Each hull of a small survey boat is bonded from two 2.35 mm ASA skins that meet in an upright lengthwise plane, and along the keel this seam needs a lap inside. From the seam, the outer skin's flat side stands 17 mm away, turning into the bottom with an inside radius of about 12.6 mm, while the other skin's bottom rises at 3° away from the seam; the keel is straight for 580 mm each way from midships. The inner skin is slid on last, the boat lands on stones with up to 230 N on each hull, and eight pieces are needed a year.

The seam is straight here and the section constant, so a bent strip does the work. I laser-cut it from 2 mm ASA, the same plastic as the skins, and bend it hot over a form.

At 1,150 mm it ends 5 mm short of the straight keel's end at bow and stern. One leg reaches 34 mm up the flat side. The other crosses the seam and laps the second skin by 22 mm. Bonded into the outer skin first, it stands out as a lip that guides the inner skin into place.

The legs enclose 87°, so the lap follows the 3° rise of the bottom. The bend's outer radius is 14 mm, more than the skin's inside corner, so the strip doesn't ride on that corner. It also doubles the bottom at the seam, where the boat touches stones.

CAD program (build123d, mm):

```python
"""Keel strap. Bonded into the outer half, it stands out as a lip over which the inner half slides, and doubles the keel"""

import math
from build123d import *

HULL_WALL = 2.35
DRAFT = 3
BOND = 0.1
STEM_B = 34
SEAM_T = 2
SEAM_R = 12
SEAM_LAP = 22
SEAM_SIDE = 34
KEEL_X = 575


def tan(degrees):
    return math.tan(math.radians(degrees))


def seam_line():
    """The middle of a seam strap's section: down the hull's flat side, round its edge and across the seam, which lies on y = 0."""
    inset = HULL_WALL + BOND + SEAM_T / 2
    side = inset - STEM_B / 2
    return [(side, SEAM_SIDE), (side, inset + side * tan(DRAFT)), (SEAM_LAP, inset + SEAM_LAP * tan(DRAFT))]


plane = Plane.YZ
line = seam_line()
thick = SEAM_T
radius = SEAM_R
width = 2 * KEEL_X

with BuildPart() as sheet:
    with BuildSketch(plane):
        with BuildLine():
            FilletPolyline(*line, radius=radius + thick / 2)
        trace(line_width=thick)
    extrude(amount=width / 2, both=True)

result = sheet.part
```
